For a robot's electronics cabinet we need a door over an opening 270 mm wide and 440 high. Please take the opening's centre as datum.

Two hinges stand 150 mm above and below it, with their pins 152 mm toward the rear. Each hinge's moving leaf lies on the door's outside and has two M4 countersunk holes, 32 mm forward of the pin and 28 mm apart. At the front, two quarter-turn locks with M18 bodies catch behind the opening's edge; their axes must be 22 mm inside that edge, at heights you choose. The cabinet's front corner is 175 mm from the datum.

The seal is a 4 mm wide strip of foam that runs round the opening, 6 mm outside its edge, and is squeezed from 3 to 2 mm. Each lock pulls with about 110 N. IP54, dusty and damp; 120 a year.

A door that seals on foam must stay flat between its locks. A thin sheet would need folded edges. I use a plain 3 mm aluminium plate instead, which bows an eighth as much as one of 1.5 mm and needs no folding. It weighs 1.1 kg, and is laser-cut and powder-coated.

It laps the opening by 12 mm all round, so it measures 294 x 464 mm and covers the foam with 4 mm to spare. The corners are rounded to 10 mm.

The locks go 140 mm above and below the middle. That leaves 280 mm between them and 92 mm beyond each, so the overhanging ends help to keep the span between from bowing. Their holes are 18.3 mm. On the hinge side, four holes take pressed-in M4 nuts, because 3 mm of soft aluminium is short for a thread that gets undone.

The part in OpenSCAD (millimetres):

```openscad
// Service door. The opening's centre is at x = 155, y = 540; x runs toward the front, y up, and z inward from the door's outer face.

$fn = 96;

CLINCH_SHANK = 5.4;  // M4
BARREL_HOLE = 18.3;
DOOR_WINDOW = [270, 440];
DOOR_AT = [155, 540];
DOOR_LAP = 12;
DOOR_CORNER = 10;
HINGE_X = 3;
HINGES = [390, 690];
LOCKS_AT = [[268, 400], [268, 680]];
DOOR_T = 3;
HINGE_SCREWS = [[-12, 32], [-14, 14]];  // across from the pin, along it

function hinge_holes(leaf) =
    [for (z = HINGES, k = HINGE_SCREWS[1]) [HINGE_X + HINGE_SCREWS[0][leaf], z + k]];

module door_face(lap = DOOR_LAP) {
    translate(DOOR_AT)
        offset(r = DOOR_CORNER)
            offset(delta = -DOOR_CORNER)
                square([DOOR_WINDOW[0] + 2 * lap, DOOR_WINDOW[1] + 2 * lap], center = true);
}

module door() {
    linear_extrude(DOOR_T)
        difference() {
            door_face();
            for (p = hinge_holes(1))
                translate(p) circle(d = CLINCH_SHANK);
            for (p = LOCKS_AT)
                translate(p) circle(d = BARREL_HOLE);
        }
}

door();
```
